Design the last reduction gear before the axle in a small robot's wheel drive. It turns freely on a fixed steel pin of 2 mm diameter. Heights are from the lower boss that it stands on; the upper boss is at 10.5 mm.

- Driven by: a nylon pinion, module 0.6, 14 teeth, profile shift +0.3, at 17.4 mm centres, height 0.1 to 6.4 mm.
- Drives: a nylon gear, module 0.8, 36 teeth, shift -0.3, at 19.2 mm centres, height 4.7 to 10.4 mm, at a third of this gear's speed.
- Beside it: that gear's hub, 5 mm radius, below its teeth; and a wheel of 10.4 mm tip radius on the driving pinion's axis, above 6.4 mm.
- Torque: 0.07 N m running, 0.17 N m peak, at about 250 rpm.

Greased once for life, in a closed case. It should run quietly. 200,000 a year.

The two meshes lie at different heights, so this is a cluster: a wheel below and a pinion above, moulded in one. Acetal runs well on the steel pin and against the nylon mates.

The centres set the teeth. The wheel has 44 of module 0.6 and the pinion 12 of module 0.8. The pinion's +0.3 shift thickens the roots of so few teeth. At the peak they carry 0.17 / 0.0048 = 35 N over 5.7 mm, or about 30 MPa at the root.

The wheel is 4 mm thick, which leaves 0.6 mm under the driven gear. Its tip radius of 13.6 mm passes that gear's hub by 0.6 mm.

Recesses 1 mm deep in both faces leave a 2 mm web, so the moulding cools evenly and the teeth stay true. The bore is 2.15 mm, with a lead-in at each end for the pin. At 10.3 mm long, the gear has 0.2 mm end play.

CAD program (CadQuery, mm):

```python
"""Third gear."""

import math
import cadquery as cq

LEAD_IN = 0.4  # chamfer of bores and journals
GEAR_FACE = 4
GEAR_LONG = 10.3
GEAR_BORE = 2.15
GEAR_RIM = 1.3
BACKLASH = 0.1  # modules off each tooth
THIRD = (0.6, 44, -0.3), (0.8, 12, 0.3)


def polar(r, angle):
    return r * math.cos(math.radians(angle)), r * math.sin(math.radians(angle))


def tip_radius(gear):
    module, count, shift = gear
    return module * (count / 2 + 1 + shift)


def teeth(gear, bottom, top):
    """20 degree involute teeth, the first on +x."""
    module, count, shift = gear
    pressure = math.radians(20)
    base, root, tip = module * count / 2 * math.cos(pressure), module * (count / 2 - 1.25 + shift), tip_radius(gear)
    involute = lambda a: math.tan(a) - a
    half = lambda r: math.degrees((math.pi / 2 + 2 * shift * math.tan(pressure) - BACKLASH) / count + involute(pressure) - involute(math.acos(min(base / r, 1))))
    flank, pitch = (base, (base + tip) / 2, tip), 360 / count
    outline = cq.Workplane("XY", origin=(0, 0, bottom)).moveTo(*polar(root, -half(base)))
    for k in range(count):
        rising, falling = ([polar(r, k * pitch + way * half(r)) for r in flank] for way in (-1, 1))
        outline = (
            outline.lineTo(*rising[0])
            .threePointArc(rising[1], rising[2])
            .threePointArc(polar(tip, k * pitch), falling[2])
            .threePointArc(falling[1], falling[0])
            .lineTo(*polar(root, k * pitch + half(base)))
            .threePointArc(polar(root, (k + 0.5) * pitch), polar(root, (k + 1) * pitch - half(base)))
        )
    return outline.close().extrude(top - bottom)


def rim_radius(gear):
    """The middle of the rim under the teeth."""
    return tip_radius(gear) - 2.25 * gear[0] - GEAR_RIM / 2


def web_recess(gear, hub, face, depth):
    """A ring between hub and rim that narrows toward its floor."""
    inner, outer = hub / 2, rim_radius(gear) - GEAR_RIM / 2
    slope = abs(depth) * math.tan(math.radians(2))
    return (
        cq.Workplane("XZ")
        .polyline([(inner, face), (outer, face), (outer - slope, face + depth), (inner + slope, face + depth)])
        .close()
        .revolve(360, (0, 0, 0), (0, 1, 0))
    )


def cluster(wheel, pinion):
    return (
        teeth(wheel, 0, GEAR_FACE)
        .cut(web_recess(wheel, 5.4, 0, 1))
        .cut(web_recess(wheel, 2 * tip_radius(pinion) + 0.6, GEAR_FACE, -1))
        .union(teeth(pinion, GEAR_FACE, GEAR_LONG))
        .faces(">Z")
        .workplane(origin=(0, 0, GEAR_LONG))
        .hole(GEAR_BORE)
        .edges(cq.selectors.RadiusNthSelector(0))
        .chamfer(LEAD_IN)
    )


result = cluster(*THIRD)
```
